- Top plate of the leak basin round a generator set's fuel tank, and the floor under the machine. It sheds rain and spills to drain slots in both ends.
- Datum: outer face of the inlet end plate, on the centre line. The end plates' inner faces lie at 5 and 4325 mm, the side webs 1822 mm apart.
- Site conduits rise in a field 300 × 1200 mm, centred at 370 mm. A curb will ring it.
- Necks already welded into the inner tank come up through it, perhaps some millimetres out of place. 60.3 mm: at 950, 1100, 1250, 2330 and 3070 mm, 820 mm to the far side, and at 4190 mm on the centre. 150 mm: at 4190 mm, 580 mm far. Collars 22 mm wide close them.
- The basin's own necks, 820 mm far: 60.3 mm at 630, 150 mm at 4190.
- Beams at 745, 2085 and 3460 mm bring 14.7 kN each. Cross tubes lie below at 780, 2085 and 3460 mm.
- 400 a year, outdoors.

Rain must stay out of the basin, so the deck is a single plate without seams, 4316 × 1818 × 5 mm, welded all round. It is laser-cut from S235, which welds readily to the sides, and painted after welding. The tube by the first beam stands 35 mm aside, so the plate's bending there is to be tested.

The opening between end plates and side webs is 4320 × 1822 mm. In a plate of just that size, the least error in either would stop it on its way down. It is therefore 2 mm clear all round; the weld closes that gap.

The conduit opening is 340 × 1280 mm with 20 mm corners. That leaves 20 mm along the unit and 40 mm across it on each side of the conduit field.

The deck is lowered over seven necks that are already fixed to the inner tank. With tight holes, one neck out of place would stop it. Their holes are therefore 76.3 and 166 mm, 8 mm clear all round, and the loose collars still lap the plate by 14 mm, or by 6 mm on one side where a neck stands the full 8 mm out of place. The basin's own two necks are set into the deck itself, so their holes are close, 62.3 and 152 mm, and need no collar. Ordinary tube may be 1% over its size, 60.9 and 151.5 mm, and would not enter a hole only 0.2 mm over the nominal size. The weld closes the 1 mm all round.

CAD program (OpenSCAD, mm):

```openscad
// Tank deck.

$fn = 96;

WELD_GAP = 1;  // round a tube that is welded into its hole, and may be 1% over its size
EDGE_GAP = 2;  // from the plate to end plates and side webs, closed by the weld
LENGTH = 4330;
HALF = 1016;
TANK_T = 5;
TANK_FLANGE = 100;
BASIN_HALF = HALF - TANK_FLANGE - TANK_T;
STUB_UP = [[200, 540], [-640, 640]];
STUB_UP_R = 20;
NECK_D = 60.3;
RELIEF_TUBE = 150;
NECK_PLAY = 8;
VENT_X = 4190;
TANK_PORTS = [
    [1250, 820],  // fill
    [1100, 820],  // gauge
    [950, 820],   // level
    [2330, 820],  // supply
    [3070, 820],  // return
    [VENT_X, 0]   // vent
];
LEAK_PORT = [630, 820];
TANK_RELIEF = [VENT_X, 580];
BASIN_RELIEF = [VENT_X, 820];

// A rectangle from its spans in x and y, with rounded corners.
module oblong(xs, ys, radius = 0) {
    offset(r = radius)
        translate([xs[0] + radius, ys[0] + radius])
            square([xs[1] - xs[0] - 2 * radius, ys[1] - ys[0] - 2 * radius]);
}

module rounds(diameter, spots) {
    for (spot = spots)
        translate(spot) circle(d = diameter);
}

module neck_holes(necks, reliefs, play = WELD_GAP) {
    rounds(NECK_D + 2 * play, necks);
    rounds(RELIEF_TUBE + 2 * play, reliefs);
}

module deck() {
    translate([0, 0, -TANK_T])
        linear_extrude(height = TANK_T)
            difference() {
                oblong([TANK_T + EDGE_GAP, LENGTH - TANK_T - EDGE_GAP], [EDGE_GAP - BASIN_HALF, BASIN_HALF - EDGE_GAP]);
                oblong(STUB_UP[0], STUB_UP[1], STUB_UP_R);
                neck_holes(TANK_PORTS, [TANK_RELIEF], NECK_PLAY);
                neck_holes([LEAK_PORT], [BASIN_RELIEF]);
            }
}

deck();
```
